The door of an outdoor high-voltage cabinet hangs on three bought hinges. This upright beside the doorway carries them and backs the wall sheet where the door's seal presses.

- It stands between a base rail and a lintel, 862 mm apart. Its front is flush with the frame, and one edge lines the doorway.
- Hinge screws M6, put in from behind, 33 mm from the doorway's edge, at 65, 91, 418, 444, 771 and 797 mm above the lower end.
- The seal runs 6 to 16 mm from the doorway's edge.
- The door weighs about 14 kg, centred 341 mm from the hinge line.
- The door's earth lead ends here on an M8 bolt, 605 mm above the lower end and 24 mm behind the front, on a face that looks toward the doorway.
- A live copper bar passes 134 mm behind the frame's front. Keep 90 mm of air to it.
- Weather reaches it whenever the door is open.
- 120 a year.

Live copper decides the section. With the bar 134 mm behind the front, a 50 mm return leg would leave 84 mm of air, which is too little. I take unequal angle, 50 x 40 x 5 mm: the 40 mm leg points inward and leaves 94 mm.

The 50 mm leg lies in the front plane. It backs the sheet under the seal and takes six 7 mm holes for the hinge screws, 17 mm from the heel. The door's weight pulls at the top hinge with about 14 x 9.81 x 341 / 706 = 66 N, which is little for a 5 mm leg.

The return leg sits on the side away from the doorway, so it narrows nothing and leaves the screw heads within reach. It also offers the face for the earth lead, with a 9 mm hole for the M8 bolt.

The jamb is mild steel, sawn to 862 mm, drilled, welded between rail and lintel, and hot-dipped with the frame.

The part in FreeCAD (millimetres):

```python
"""Hinge jamb, drawn upside down: its lower end is at z = 1077, its upper end at z = 215, its front at y = 0.
Its short leg keeps 94 from the live copper bar."""

import FreeCAD as App
import Part
from FreeCAD import Vector

ANGLE = 50
ANGLE_T = 5
M8_HOLE = 9
JAMB_DEPTH = 40
BOND_GAUGE = 24
PAD_T = 10
CASTOR_H = 155
BASE_Z = CASTOR_H + PAD_T
SCREW_HOLE = 7
DOOR_Z = 646
OPENING_W, OPENING_H = 616, 862
HINGE_Z = [DOOR_Z + 353 * i for i in (-1, 0, 1)]
HINGE_Y = -341
HINGE_SCREWS = (-13, 13)
BOND_Z = 820


def grid(us, vs):
    return [(u, v) for u in us for v in vs]


def angle_bar(start, end, holes=(), d=0, legs=(ANGLE, ANGLE), t=ANGLE_T):
    """Angle along z with its heel on the axis; holes (x, z) in the leg along x."""
    points = [(0, 0), (legs[0], 0), (legs[0], t), (t, t), (t, legs[1]), (0, legs[1]), (0, 0)]
    profile = Part.Face(Part.makePolygon([Vector(x, y, start) for x, y in points]))
    bar = profile.extrude(Vector(0, 0, end - start))
    if holes:
        bar = bar.cut([Part.makeCylinder(d / 2, t + 2, Vector(x, -1, z), Vector(0, 1, 0)) for x, z in holes])
    return bar


JAMB_Y, JAMB_ENDS = OPENING_W / 2 + ANGLE, (BASE_Z + ANGLE, DOOR_Z + OPENING_H / 2)
JAMB_HOLES = [(JAMB_Y + HINGE_Y, z + dz) for z, dz in grid(HINGE_Z, HINGE_SCREWS)]

jamb = angle_bar(*JAMB_ENDS, JAMB_HOLES, SCREW_HOLE, (ANGLE, JAMB_DEPTH))
bond_hole = Part.makeCylinder(
    M8_HOLE / 2, ANGLE_T + 2, Vector(-1, BOND_GAUGE, 2 * DOOR_Z - BOND_Z), Vector(1, 0, 0)
)
jamb = jamb.cut(bond_hole)  # for the door's bonding lead

result = jamb
Part.show(result)
```
